Eighty-eight of these 0.5 mm sheets make the four toothed segments of a stepper motor's rotor, so 8.8 million are needed a year. Around the common axis, they turn in a 34 mm stator bore with a 0.08 mm gap, facing teeth 0.84 mm wide at a pitch of 7.2°, and are pressed on a shaft whose body is 10.0 mm and whose knurl is 10.1 mm across. Magnet rings of 32 mm outside and 16 mm inside diameter lie between segments and must be centred during assembly; two segments have to stand exactly half a tooth pitch round from the other two, and together they pass 1.8 N m to the shaft.

The tooth pitch gives 50 teeth. They are about 0.83 mm wide with 1.3 mm gaps, a close match to the stator's, so that they line up sharply. The sheet is stamped from electrical steel M400-50A, and the pressed rotor is ground to 33.84 mm, since sheets punched to size would not run true enough for a 0.08 mm gap.

The half-pitch offset could take two different sheets. Four index holes at 90° avoid that: 90° is 12.5 teeth, so turning a segment on by one hole shifts it by half a tooth, and one die serves all four segments.

The holes are 2 mm wide on a 13.8 mm circle. Pins through them reach 7.9 mm from the axis, just inside the magnets' 8 mm, so the same pins centre the rings. The web between hole and bore is 0.89 mm. The 10.02 mm bore slides along the shaft's body and is gripped by the knurl with 0.08 mm of interference.

The model, in FreeCAD:

```python
"""Rotor lamination."""

import math

import FreeCAD as App
import Part
from FreeCAD import Vector

SHEET = 0.5
BORE, AIR_GAP = 34, 0.08
TEETH, TOOTH_GAP, TOOTH_DEPTH = 50, 1.3, 0.7
PITCH = 360 / TEETH
ROTOR_D = BORE - 2 * AIR_GAP
INDEX_HOLES, INDEX_D, INDEX_CIRCLE = 4, 2, 13.8  # for pins through the whole rotor, which also centre the magnets
ROTOR_BORE = 10.02

ORIGIN, Z = Vector(0, 0, 0), Vector(0, 0, 1)

# turned by half a pitch, so that the seam falls in a tooth gap
disc = Part.makeCylinder(ROTOR_D / 2, SHEET).rotated(ORIGIN, Z, PITCH / 2)
holes = [Part.makeCylinder(ROTOR_BORE / 2, SHEET)]
for i in range(INDEX_HOLES):
    angle = 2 * math.pi * i / INDEX_HOLES
    centre = Vector(INDEX_CIRCLE / 2 * math.cos(angle), INDEX_CIRCLE / 2 * math.sin(angle), 0)
    holes.append(Part.makeCylinder(INDEX_D / 2, SHEET, centre))
lamination = disc.cut(holes)

# one gap on the x axis, with a round bottom and open to the outside
bottom = ROTOR_D / 2 - TOOTH_DEPTH
straight = bottom + TOOTH_GAP / 2
outside = ROTOR_D / 2 + TOOTH_DEPTH
start = Vector(straight, -TOOTH_GAP / 2, 0)
end = Vector(straight, TOOTH_GAP / 2, 0)
sides = Part.makePolygon([
    start,
    Vector(outside, -TOOTH_GAP / 2, 0),
    Vector(outside, TOOTH_GAP / 2, 0),
    end,
])
arc = Part.Arc(end, Vector(bottom, 0, 0), start).toShape()
tooth_gap = Part.Face(Part.Wire(sides.Edges + [arc])).extrude(Vector(0, 0, SHEET))

tooth_gaps = [tooth_gap.rotated(ORIGIN, Z, (i + 0.5) * PITCH) for i in range(TEETH)]

result = lamination.cut(tooth_gaps)
Part.show(result)
```
